A washing robot needs a plate that carries its type, serial number, mass and supply data for as long as the machine lives. It goes on a painted cast-iron face of the base, in a recess that leaves a flat at least 70 mm wide and 120 mm high, and it is splashed daily with water and water-based cleaner and wiped by hand. No load acts on it, the casting may not be drilled for it, and 600 are needed a year.

The plate only has to stay readable and stay on. I use 1 mm aluminium 5052-H32, which stands up to water and cleaner.

At 62 x 56 mm it leaves at least 4 mm on each side of the 70 mm flat, so it never rides up on the recess's corner radii and lies fully on its adhesive. As the casting can't be drilled, the plate has no holes and is glued over its whole back.

The corners are rounded to 3 mm, so that a cloth doesn't catch and lift them. The outline is laser-cut, which needs no tool, and tumbling takes off the burr.

A blank plate would carry none of the data that it is there for. So the type, serial number, mass and supply data stand on it in five lines, in letters and figures at least 3 mm high, laser-engraved 0.1 mm deep after the tumbling, so that cleaner and cloth don't take them off.

The type gives the robot's load in kg and its reach in mm. The mass of 630 kg is the whole machine's, with its floor plate, hose rails and lance, so that whoever lifts it without them errs on the safe side. The 50.5 A are the rated currents of the six motors together, 22 + 2 x 9 + 3 x 3.5. The program shows the first serial number; the laser counts it up from plate to plate.

The part in CadQuery (millimetres):

```python
"""Rating plate."""

import cadquery as cq

RATING_PLATE = (62, 56, 1)
SERIAL_NUMBER = 1  # each plate has its own
MARKING = ["Type 45-2606", f"No. {SERIAL_NUMBER:05}", "Mass 630 kg", "3~ 400 V 50.5 A", "Brakes 90 V DC"]
LETTER_SIZE, LINE_PITCH, ENGRAVED = 6, 9, 0.1  # at this size the small letters are 3.1 high

w, h, thickness = RATING_PLATE

marked = cq.Workplane("XY").box(w, h, thickness, centered=(True, True, False)).edges("|Z").fillet(3)

# The plate's -Y edge is uppermost on the base, so the lettering is turned round
for k, line in enumerate(MARKING):
    y = -LINE_PITCH * ((len(MARKING) - 1) / 2 - k)
    lettering = cq.Workplane(
        cq.Plane(origin=(0, y, thickness - ENGRAVED), xDir=(-1, 0, 0), normal=(0, 0, 1))
    ).text(line, LETTER_SIZE, 1 + ENGRAVED, combine=False, font="Arial", halign="center", valign="center")
    marked = marked.cut(lettering)

result = marked
```
